A rubber track is tensioned by pushing its idler's slide along a carrier plate with a screw. This part anchors that screw. Datum: the bore for the part, at the carrier's outer face.

- Carrier plate: 10 mm thick, with a 14 mm bore.
- The screw is an M8 x 70, parallel to the plate and 8 mm above it. It pushes a lug whose face moves between 12 and 54 mm from the bore's axis.
- The slide's edge passes 12 mm to one side of the axis.
- Force along the screw: up to 3 kN, if the slide's own clamps slip under the hardest pull.
- Mud, water and stones.
- Two to a robot, 240 a year.

A screw 8 mm above the plate tries to tip its anchor: 3,000 N × 8 mm = 24 N m. The post therefore has a 13.95 mm spigot that fills the plate's full 10 mm. Even without the weld's help, bending there is 24,000 / 267 = 90 MPa, well within S355, which also welds well to the carrier.

The head is 20 mm across. That gives the M8 thread 20 mm of length at its middle, yet clears the slide by 2 mm and the lug at its nearest by 2 mm. It is 17 mm high, so 5 mm of steel remains above the thread.

It is turned from bar, and welded only round the spigot's end, on the carrier's inner face: a 3 mm fillet round the head would reach 13 mm from the axis, 1 mm into the way of the slide and the lug. The cross thread is tapped only once the post is welded in, since that is when its direction along the slide is fixed.

The model, in build123d:

```python
"""Jack post."""

import math
from build123d import *

LEAD_IN = 0.5
ARM_T = 10


def section(*points, lead_in=LEAD_IN):
    """Half section of a round piece from (diameter, z) corners. Each square corner that leads into a fit is chamfered."""
    corners, out = [(d / 2, z) for d, z in points], []
    for k, (r, z) in enumerate(corners):
        a, b = corners[k - 1], corners[(k + 1) % len(corners)]
        along, across = (a, b) if a[0] == r else (b, a)
        dz, dr = along[1] - z, across[0] - r
        square = r > 0 and along[0] == r and across[1] == z and min(abs(dz), abs(dr)) >= 1.9 * lead_in > 0
        if square and not any((q - r) * math.copysign(1, dr) <= 0.1 and (w - z) * dz < 0 for q, w in corners):
            pair = [(r, z + math.copysign(lead_in, dz)), (r + math.copysign(lead_in, dr), z)]
            out += pair if along is a else pair[::-1]
        else:
            out.append((r, z))
    with BuildSketch(Plane.XZ) as sketch:
        Polygon(*out, align=None)
    return sketch.sketch


def drill(points, d, plane=Plane.XY, depth=None):
    """Holes at points of a plane: through the piece, or to a depth below the plane."""
    with Locations(*[plane.location * Pos(*p) for p in points]):
        if depth:
            Cylinder(d / 2, depth, align=(Align.CENTER, Align.CENTER, Align.MAX), mode=Mode.SUBTRACT)
        else:
            Hole(d / 2)


JACK_Z = 8


def jack_post_blank():
    with BuildPart() as p:
        revolve(section((0, -ARM_T), (13.95, -ARM_T), (13.95, 0), (20, 0), (20, 17), (0, 17)))
    return p.part


with BuildPart() as p:
    add(jack_post_blank())
    drill([(0, JACK_Z)], 8, Plane.YZ)

result = p.part
```
